- Four of these per machine, 1,200 a year. Each holds a sprung arm whose wheels press paper on a drive roller.
- Datum: the unit's centre plane, the rear face of a 3 mm cross beam (y = 0, back positive) and the deck's top (z = 0).
- Beam: two 3.4 mm holes at 23 either side, z = 32. Its roof is at z = 47.
- Arm: a channel 36 wide inside. Its top web ends at y = 17, so the channel is open above from there back. It pivots on a 3.95 mm pin at y = 28, z = 9.1. The wheel axle is at y = -27, same height.
- Spring: 9 in diameter, upright at y = 10, standing on the arm at z = 19.1. It needs a length of 21.4 to give 24 N. A shoulder screw with M4 thread hangs through it from above.
- Pivot load: 16 N downward.
- Paper runs along the deck below.

One piece must hold spring seat and pivot in fixed relation, because their distance sets the wheel pressure. Laser-cut 3 mm steel with three bends does it: a front flange against the beam, a roof over the spring and two legs down to the pivot.

The roof's underside is at 40.5 mm, which gives the spring its 21.4 mm. A tapped M4 hole there takes the shoulder screw. The flange is tapped M3, so screws go in from the front without nuts.

The legs measure 34.6 mm over their outer faces and leave 0.7 mm each side inside the arm, room for powder coat and free swing. Their pivot holes are reamed together after bending, so the pin does not bind. The second leg is bent under a gooseneck punch.

At the spring hole, 16 N x 18 mm on a 20.6 x 3 mm section gives 9 MPa.

The part in build123d (millimetres):

```python
"""Pinch bracket. Behind the beam's face: seats the spring and carries the arm's pivot.

The brief's datum (beam's rear face, deck's top) lies at y = 78, z = 73 here.
"""

from build123d import *

UP = (0, 0, 1)
LEFT = (-1, 0, 0)
RIGHT = (1, 0, 0)
FRONT = (0, -1, 0)
BACK = (0, 1, 0)
PLATE = 3
BEND_R = 2
PLATE_BEND = BEND_R + PLATE
FOOT_H = 10
PROFILE = 20
RAIL_CELLS = 3
RAIL_TOP = FOOT_H + PROFILE * RAIL_CELLS
DECK_Z = RAIL_TOP + PLATE
PAPER_T = 0.2
ROLLER_PROUD = 0.9
PAPER_Z = DECK_Z + ROLLER_PROUD + PAPER_T
PINCH_FACE_Y = 75
PINCH_SCREW_X, PINCH_SCREW_Z = 23, 105
WHEEL_D = 16
PIN_D = 4
AXLE_Z = PAPER_Z + WHEEL_D / 2
ARM_CHEEK = 5
PIVOT_Y, PINCH_SPRING_Y = 106, 88
PINCH_BRACKET_W, PINCH_BRACKET_TOP = 34.6, 116.5


def holes(places, d):
    with Locations(*places):
        Circle(d / 2, mode=Mode.SUBTRACT)


def outline(*corners, mode=Mode.ADD):
    """A polygon of corners (u, v), or (u, v, radius) where they are rounded."""
    face = Face(Wire.make_polygon([c[:2] for c in corners]))
    for c in corners:
        if len(c) > 2 and c[2]:
            face = face.fillet_2d(c[2], [face.vertices().sort_by_distance(c[:2])[0]])
    add(face if face.normal_at().Z > 0 else -face, mode=mode)


def panel(u0, u1, v0, v1, r=0, mode=Mode.ADD):
    """A rectangle between two limits each way; r is one corner radius, or four from the lower left."""
    a, b, c, d = r if isinstance(r, tuple) else (r,) * 4
    outline((u0, v0, a), (u1, v0, b), (u1, v1, c), (u0, v1, d), mode=mode)


def bend(centre, one, other, t, r=BEND_R):
    """The section of a bend about centre, between two faces that look toward one and other."""
    c, a, b = Vector(centre), Vector(one), Vector(other)
    arcs = [Edge.make_three_point_arc(c + a * k, c + (a + b).normalized() * k, c + b * k) for k in (r, r + t)]
    return Face(Wire([*arcs, *(Edge.make_line(c + v * r, c + v * (r + t)) for v in (a, b))]))


def front(y):
    """The sketch plane across x and z at that y; it looks forward."""
    return Plane.XZ.offset(-y)


def side(x):
    """The sketch plane across y and z at that x; it looks to the right."""
    return Plane.YZ.offset(x)


def level(z):
    return Plane.XY.offset(z)


face, knee, half = PINCH_FACE_Y + PLATE, PINCH_BRACKET_TOP - PLATE_BEND, PINCH_BRACKET_W / 2
web, leg = half - PLATE_BEND, ARM_CHEEK
with BuildPart() as part:
    with BuildSketch(level(PINCH_BRACKET_TOP - PLATE)):
        panel(-web, web, face + PLATE_BEND, PIVOT_Y + leg)
        holes([(0, PINCH_SPRING_Y)], 4)
    extrude(amount=PLATE)
    extrude(bend((-web, face + PLATE_BEND, knee), UP, FRONT, PLATE), amount=2 * web, dir=RIGHT)
    with BuildSketch(front(face + PLATE)):
        panel(-PINCH_SCREW_X - 5, PINCH_SCREW_X + 5, PINCH_SCREW_Z - 6, knee, 2)
        holes([(-PINCH_SCREW_X, PINCH_SCREW_Z), (PINCH_SCREW_X, PINCH_SCREW_Z)], 3)
    extrude(amount=PLATE)
    for way, x in ((LEFT, -half), (RIGHT, half - PLATE)):
        extrude(bend((way[0] * web, PIVOT_Y - leg - 4, knee), UP, way, PLATE), amount=2 * leg + 4, dir=BACK)
        with BuildSketch(side(x)):
            panel(PIVOT_Y - leg - 4, PIVOT_Y + leg, AXLE_Z - leg, knee, (4, 4, 0, 0))
            holes([(PIVOT_Y, AXLE_Z)], PIN_D)
        extrude(amount=PLATE)

result = part.part
```
